A gear is needed on the cross shaft that drives the robot's telescopic arms. A parallel reducer shaft, 40 away, turns it at equal speed through a mating wheel; the reducer already gives the right ratio.

The cross shaft is 12 in diameter with a 4 mm wide key. A bearing's flange stands beside the gear: start 0.5 from it. From there the reducer's shaft is 24 long, so the mesh should lie mostly within that. A fixed wall passes 23 from the cross shaft's axis.

Torque is 18 N m rated and 23 N m at peak, in both directions, many times an hour. The arms' position is measured at the motor, so play matters. The gear must not wander along the shaft, and a fitter has to be able to take it off. Grease only. 500 a year.

Equal speed at a distance of 40 means a pitch diameter of 40 for both wheels. With module 1 that is 40 teeth and a tip diameter of 42, which passes the wall by 2.

At peak the teeth carry 23 / 0.020 = 1,150 N. Over a face of 18 the contact pressure is about 475 x √(2 x 1,150 / (18 x 40)) = 850 MPa. That is too much for heat-treated teeth over a long life, so the blank is heat-treated 42CrMo4 and the teeth are hardened as well. It is turned, broached, hobbed, tapped, hardened at the teeth and blackened. The teeth are thinned by only 0.1, to keep play small.

A hub of 28 diameter and 10 long stands toward the bearing. The keyway takes the torque. An M5 set screw through the hub, opposite the key, stops the gear from wandering and comes out easily.

The model, in CadQuery:

```python
"""Reach gear."""

import math
import cadquery as cq


def polar(radius, angle):
    return (radius * math.cos(math.radians(angle)), radius * math.sin(math.radians(angle)))


LEAD_IN = 0.5
KEYS = {12: (4, 4, 2.5, 1.8), 14: (5, 5, 3, 2.3), 20: (6, 6, 3.5, 2.8), 25: (8, 7, 4, 3.3)}  # DIN 6885 by shaft: wide, high, in shaft, in hub
BACKLASH = 0.1
REACH_SHAFT_D = 12
REACH_TEETH = 40
REACH_MODULE = 1
REACH_HUB = 10
REACH_FACE = 18


def toothed(plane, module, teeth):
    """An involute wheel of 20 degrees, with a tooth on its first axis."""
    pitch, angle = module * teeth / 2, math.radians(20)
    base, root, tip = pitch * math.cos(angle), pitch - 1.25 * module, pitch + module
    involute = lambda a: math.tan(a) - a
    thick = module * math.pi / 2 - BACKLASH
    half = lambda r: math.degrees(thick / 2 / pitch + involute(angle) - involute(math.acos(min(base / r, 1))))
    radii = [root + (tip - root) * k / 5 for k in range(6)]
    flanks = [[polar(r, 360 * k / teeth + way * half(r)) for r in radii[::-way]] for k in range(teeth) for way in (-1, 1)]
    wheel = plane.moveTo(*flanks[0][0])
    for k, (flank, following) in enumerate(zip(flanks, flanks[1:] + flanks[:1])):
        wheel = wheel.spline(flank[1:], includeCurrent=True)
        wheel = wheel.threePointArc(polar(root if k % 2 else tip, 180 * k / teeth), following[0])
    return wheel.close()


def hubbed_gear(module, teeth, bore, hub_d, hub, face, set_screw):
    """A keyed gear with a set screw through its hub, opposite the key."""
    length = hub + face
    inner, outer = bore / 2, hub_d / 2
    wide, _, _, deep = KEYS[bore]

    rim = (
        toothed(cq.Workplane("XY", origin=(0, 0, hub)), module, teeth)
        .moveTo(0, 0)
        .circle((hub_d - 2) / 2)
        .extrude(face)
    )
    body = (
        cq.Workplane("XZ")
        .polyline([
            (inner, LEAD_IN),
            (inner + LEAD_IN, 0),
            (outer - LEAD_IN, 0),
            (outer, LEAD_IN),
            (outer, length),
            (inner + LEAD_IN, length),
            (inner, length - LEAD_IN),
        ])
        .close()
        .revolve(360, (0, 0, 0), (0, 1, 0))
    )
    keyway = cq.Workplane("XY").box(inner + deep, wide, length, centered=(False, True, False))
    screw_hole = cq.Workplane("YZ").center(0, hub / 2).circle(set_screw / 2).extrude(-hub_d)
    return body.union(rim).cut(keyway).cut(screw_hole)


result = hubbed_gear(REACH_MODULE, REACH_TEETH, REACH_SHAFT_D, 28, REACH_HUB, REACH_FACE, 5)
```
